- Running surface for a rubber sealing lip at the turning gap of a robot's elbow. It also covers the coupling screws there.
- Heights run from the shoulder of the turning link.
- It sits on that link's aluminium skirt, 112.6 mm across and 10.3 mm high. Ten M4 heads lie countersunk in it at 5.2.
- The fixed housing starts at 10.9. Its band seat is 115.6 mm across, and the band's lip hangs down to 7.9.
- Speed: up to 180 deg/s, dry.
- It must go on after the links are coupled, and come off to reach the screws.
- Dust and stage haze.
- 300 a year.

The rubber lip would wear on bare aluminium with open screw heads, so it needs a smooth, dry-running surface. Acetal slides well on rubber without grease. The speed is low: π rad/s × 57.8 mm is 0.18 m/s.

A closed ring could not go on once the links are coupled. I leave a gap of 2 deg, about 2 mm, so the ring can be sprung open and slipped over the skirt.

A plain gap misses the need to keep out dust and haze: it runs straight through under the lip, a channel 2 mm wide and 1.5 mm deep. So one end has a tongue 8 mm long and 1.2 mm high along its top edge, and the other end a notch as long. They lap by 6 mm and shut the channel at 9.1, halfway up the lip's track from 7.9 to 10.3. The notch is 0.1 mm deeper than the tongue, so that the ends close freely. All that stays open is a crack of 0.1 x 1.5 mm, a twentieth of the channel. The lap is fitted between two screws, where the skirt behind it is whole.

It is 1.5 mm thick, which brings its outside level with the housing's band seat, so the lip runs from one to the other without a step. It spans 0.3 to 10.3 mm: clear of the shoulder below, 0.6 mm short of the housing above, and over all the screw heads.

At 300 a year a mould is not worth its cost. A strip is cut from sheet with its tongue and notch, clamped round a form, heated to about 150 °C and cooled there. Bent cold it would spring back, as the bend strains it by only 0.75 / 57 = 1.3%.

CAD program (CadQuery, mm):

```python
"""Medium slide ring."""

import cadquery as cq

SLIDE_T = 1.5
BAND_T = 1.5
BAND_PROUD = 0.3

r = 59  # barrel
skirt_h = 10.3  # coupling
rebate_r = r + BAND_PROUD - BAND_T
skirt_r = rebate_r - SLIDE_T


def ring_outline(bore, outside, z0, z1):
    return [(bore / 2, z0), (outside / 2, z0), (outside / 2, z1), (bore / 2, z1)]


SLIDE_GAP = 2  # degrees left open in a slide ring
SLIDE_LAP = 8  # degrees, about 8 mm: the length of the tongue at one end, and of the notch at the other
TONGUE_H, TONGUE_PLAY = 1.2, 0.1
tongue_z = skirt_h - TONGUE_H

ring = (
    cq.Workplane("XZ")
    .polyline(ring_outline(2 * skirt_r, 2 * rebate_r, 0.3, skirt_h))
    .close()
    .revolve(360 - SLIDE_GAP, (0, 0), (0, 1))
)

# The notch, cut from within the gap
notch = (
    cq.Workplane("XZ")
    .polyline(ring_outline(2 * skirt_r - 1, 2 * rebate_r + 1, tongue_z - TONGUE_PLAY, skirt_h + 1))
    .close()
    .revolve(SLIDE_LAP + 1, (0, 0), (0, 1))
    .rotate((0, 0, 0), (0, 0, 1), -1)
)

# The tongue, across the gap into the notch; its faces stay their own, as merged ones would wrap past a full turn
tongue = (
    cq.Workplane("XZ")
    .polyline(ring_outline(2 * skirt_r, 2 * rebate_r, tongue_z, skirt_h))
    .close()
    .revolve(SLIDE_LAP, (0, 0), (0, 1))
    .rotate((0, 0, 0), (0, 0, 1), -SLIDE_GAP)
)

result = ring.cut(notch).union(tongue, clean=False)
```
